A mower's engine may run only while the user holds this bail against the handle's grip, and 50,000 are made a year for outdoor use. From its pivots, 6 mm pins across the handle's legs, with x rearward along the legs and z square to them, the grip's 32 mm foam bar is centred at x 99, z 136 mm and spans y ±132. On each pin the room is from y 194.8 to 198.0; a cable leaves its sheath on the left at x −70, z −16 and must be drawn by at least 15 mm against about 60 N, and a stop, bolted to the right leg 47 mm ahead of the pivots, ends the return with a finger that reaches back to x −2 at z 42.

Both hands should reach the bail anywhere along the grip, so it is a hoop with a bar 256 mm wide. It is bent from 7 mm mild steel wire and zinc-plated.

The room on the pins is only 3.2 mm, so the wire's ends are pressed to 2.8 mm and punched with 6.2 mm holes. From there the sides step inward to lie between the legs of the grip.

The cable hooks into a 2.5 mm hole in the left side, 34 mm from the pivot. A swing of 64° from the stop to the grip draws the cable by 18 mm.

The cable's line passes 27 mm from the pivot at first and only about 4.5 mm when the bail is held. That makes it light to hold for half an hour, at the price of a weak return: 60 N × 4.5 mm is 0.27 N·m, which must beat friction.

CAD program (FreeCAD, mm):

```python
"""Engine bail. The pivots lie at x = 1025, z = 0, and +y is to the right."""

from math import cos, radians, sin, tan

import FreeCAD as App
import Part
from FreeCAD import Vector


def polar(radius, angle, about=(0, 0)):
    return about[0] + radius * cos(radians(angle)), about[1] + radius * sin(radians(angle))


def both(half):
    """An outline, from its half on one side of the x axis."""
    return [*half, *((x, -y, *rest) for x, y, *rest in reversed(half) if y)]


PLAY = 0.2
BAIL_S = 1025
BAIL_D, BAIL_FLAT, BAIL_EYE, BAIL_BEND = 7, 18, 8, 16
ENGINE_BAIL_Y = 196.4
ENGINE_BAIL_ANGLE = 88
CABLE_R = 34
CABLE_EYE = 2.5


def bent_path(points, radius):
    """Straight runs through the points, with an arc at each bend."""
    edges = []
    start = points[0]
    for before, corner, after in zip(points, points[1:], points[2:]):
        u = (before - corner).normalize()
        v = (after - corner).normalize()
        half = u.getAngle(v) / 2
        reach = radius / tan(half)
        first, last = corner + u * reach, corner + v * reach
        middle = corner + (u + v).normalize() * (radius / sin(half) - radius)
        edges.append(Part.LineSegment(start, first).toShape())
        edges.append(Part.Arc(first, middle, last).toShape())
        start = last
    edges.append(Part.LineSegment(start, points[-1]).toShape())
    return Part.Wire(edges)


def flat_ended(points, radius, d, flat):
    """Bent wire whose ends are pressed flat, square to y."""
    points = [Vector(*p) for p in points]
    thick, wide = 0.4 * d, 1.96 * d
    ends = []
    for end, inner in ((0, 1), (-1, -2)):
        along = (points[inner] - points[end]).normalize()
        across = Vector(0, 1, 0)
        turn = App.Rotation(across, along.cross(across), along, "ZXY")

        rect = Part.makePolygon(
            [
                Vector(-thick / 2, -wide / 2, 0),
                Vector(thick / 2, -wide / 2, 0),
                Vector(thick / 2, wide / 2, 0),
                Vector(-thick / 2, wide / 2, 0),
            ],
            True,
        )
        rect.Placement = App.Placement(points[end], turn)
        ends.append(Part.Face(rect).extrude(along * flat))

        rect.Placement = App.Placement(points[end] + along * flat, turn)
        points[end] = points[end] + along * (flat + 1.2 * d)
        circle = Part.Wire(Part.makeCircle(d / 2))
        circle.Placement = App.Placement(points[end], turn)
        ends.append(Part.makeLoft([rect, circle], True))

    path = bent_path(points, radius)
    profile = Part.Wire(Part.makeCircle(d / 2, points[0], points[1] - points[0]))
    body = path.makePipeShell([profile], True, False)
    for part in ends:
        body = body.fuse(part)
    return body


def on_bail(radius, angle, y):
    s, n = polar(radius, angle, (BAIL_S, 0))
    return s, y, n


ENGINE_BAIL_POINTS = both([*(on_bail(r, ENGINE_BAIL_ANGLE, y) for r, y in ((-BAIL_EYE, ENGINE_BAIL_Y), (46, ENGINE_BAIL_Y), (90, 174))), (925, 128, 135)])
BAIL_PIN = (6, 28.4)
points = ENGINE_BAIL_POINTS
angle = ENGINE_BAIL_ANGLE

pin_holes = Part.makeCylinder((BAIL_PIN[0] + PLAY) / 2, 500, Vector(BAIL_S, -250, 0), Vector(0, 1, 0))
cable_s, cable_n = polar(CABLE_R, angle, (BAIL_S, 0))
cable_hole = Part.makeCylinder(CABLE_EYE / 2, 250, Vector(cable_s, 0, cable_n), Vector(0, -1, 0))

bail = flat_ended(points, BAIL_BEND, BAIL_D, BAIL_FLAT).cut(pin_holes).cut(cable_hole)

result = bail
Part.show(result)
```
